Cables that leave the sawn end of a drone's arm need protection from its edges while the rotors shake them. The arm is a tube, 15 mm square outside and 13 mm inside, with 4.2 mm holes in two opposite walls, 17 mm from the end. Two leads of 3.6 mm lie one over the other, 3.4 mm above and below the middle, with two wires of 1.2 mm beside them; the leads already carry plugs of 11 × 5.2 mm, which have to pass the tube first. Nothing may stand out beyond the tube's outer faces, as clamps grip them. With eight in each craft, the yearly number is 800.

The liner goes on once the plugs have passed the bare tube, so they needn't go through its bore of 10.9 mm. A slit along one corner lets the 3.6 mm leads in sideways. At 4 mm wide it would pass them freely, but would also let leads and wires shake back out, onto 2.8 mm of bare sawn edge on each side of that corner. So the slit is 1 mm wide, less than the thinnest wire, and leaves only 0.7 mm bare on each side, which no wire reaches. It is sprung open by 2.6 mm for each lead, which strains the PA12 by only 1 to 2%.

It is a square sleeve of 12.5 mm, which leaves 0.25 mm a side in the tube for adhesive. Its walls are 0.8 mm. At 21 mm long it covers the cross holes, whose far edge lies 19.1 mm from the end.

A flange of 14.6 mm, 1 mm thick, stops against the tube's end and hides the sawn edge except at the slit, yet stays inside the tube's outline. The bore's mouth is rounded, as the leads bend there.

Sintered PA12 is tough enough for the thin walls and for springing the slit open. The pieces are small, so many fit in one build, and no mould is needed.

CAD program (FreeCAD, mm):

```python
"""Spar liner. z = 0 is the spar's end."""

import FreeCAD as App
import Part
from FreeCAD import Vector

LEAD_IN = 0.4
SPAR = 15
LINER, LINER_BORE, LINER_L, LINER_FLANGE, LINER_FLANGE_T = 12.5, 10.9, 21, 14.6, 1  # guards the leads from a spar's end and from its stud holes
LINER_SLIT = 1  # less than the thinnest wire; it is sprung open over the leads once their plugs have passed the bare tube

liner = Part.makeBox(LINER, LINER, LINER_L, Vector(-LINER / 2, -LINER / 2, -LINER_L))
end_edges = [e for e in liner.Edges if e.CenterOfMass.z < -LINER_L + 0.01]
liner = liner.makeChamfer(LEAD_IN / 2, end_edges)

flange = Part.makeBox(LINER_FLANGE, LINER_FLANGE, LINER_FLANGE_T, Vector(-LINER_FLANGE / 2, -LINER_FLANGE / 2, 0))
liner = liner.fuse(flange).removeSplitter()

bore = Part.makeBox(LINER_BORE, LINER_BORE, LINER_L + LINER_FLANGE_T, Vector(-LINER_BORE / 2, -LINER_BORE / 2, -LINER_L))
bore = bore.makeFillet(1, [e for e in bore.Edges if e.Length > LINER_L])
liner = liner.cut(bore)

mouth_edges = [
    e for e in liner.Edges
    if e.CenterOfMass.z > LINER_FLANGE_T - 0.01
    and max(abs(e.CenterOfMass.x), abs(e.CenterOfMass.y)) < LINER_BORE / 2 + 0.01
]
liner = liner.makeFillet(2 * LEAD_IN, mouth_edges)

slit = Part.makeBox(SPAR, LINER_SLIT, 3 * LINER_L, Vector(0, -LINER_SLIT / 2, -1.5 * LINER_L))
slit.rotate(Vector(0, 0, 0), Vector(0, 0, 1), 45)
liner = liner.cut(slit)

result = liner
Part.show(result)
```
